We need 4,000 a year of the part that tensions a small slip clutch on a robot's motor shaft, turning at 3,000 rpm in a dry housing. It goes on a hub with an M24 x 0.5 thread and presses the outer edge of a disc spring, 31 mm in diameter, with up to 105 N; the fitter turns it from the open end until the clutch slips at the right torque. Taking the spring's rear edge as datum, the next part on the shaft begins 2.4 mm behind it, and a fixed pin passes 17.25 mm from the axis.

A hexagon that supports the whole spring would measure 35.8 mm over its corners and hit the fixed pin, which leaves 34.5 mm, so this is a plain ring nut turned from the face. Two 1.5 mm holes on a 28 mm circle take a pin spanner. They leave just over 1 mm of steel on either side.

The ring is 2 mm thick, which gives four turns of the 0.5 mm thread and leaves 0.4 mm to the next part. Four turns are ample for 105 N. The fine pitch also makes the setting easy, since a tenth of a turn moves the spring by 0.05 mm. The outside is 31.6 mm, so the spring's edge is supported all round, and the fixed pin stays 1.45 mm away.

Nothing in the nut's shape holds its setting. On a shaft that starts, stops and reverses it could work loose, and the clutch would then slip too early. So the fitter must put a little medium-strength thread lock on the clean, dry thread, set the torque before it cures, and keep it off the clutch's friction faces.

It is turned from C45 bar, drilled and blackened against rust.

The part in CadQuery (millimetres):

```python
"""Brake nut. A ring nut with two holes for a pin spanner."""

import cadquery as cq

CLUTCH_SEAT = 24
CLUTCH_SPRING = 31
CLUTCH_NUT = 2

result = (
    cq.Workplane("XY")
    .circle((CLUTCH_SPRING + 0.6) / 2)
    .circle(CLUTCH_SEAT / 2)
    .extrude(CLUTCH_NUT)
    .cut(
        cq.Workplane("XY")
        .polarArray(28 / 2, 0, 360, 2)
        .circle(1.5 / 2)
        .extrude(CLUTCH_NUT)
    )
)
```
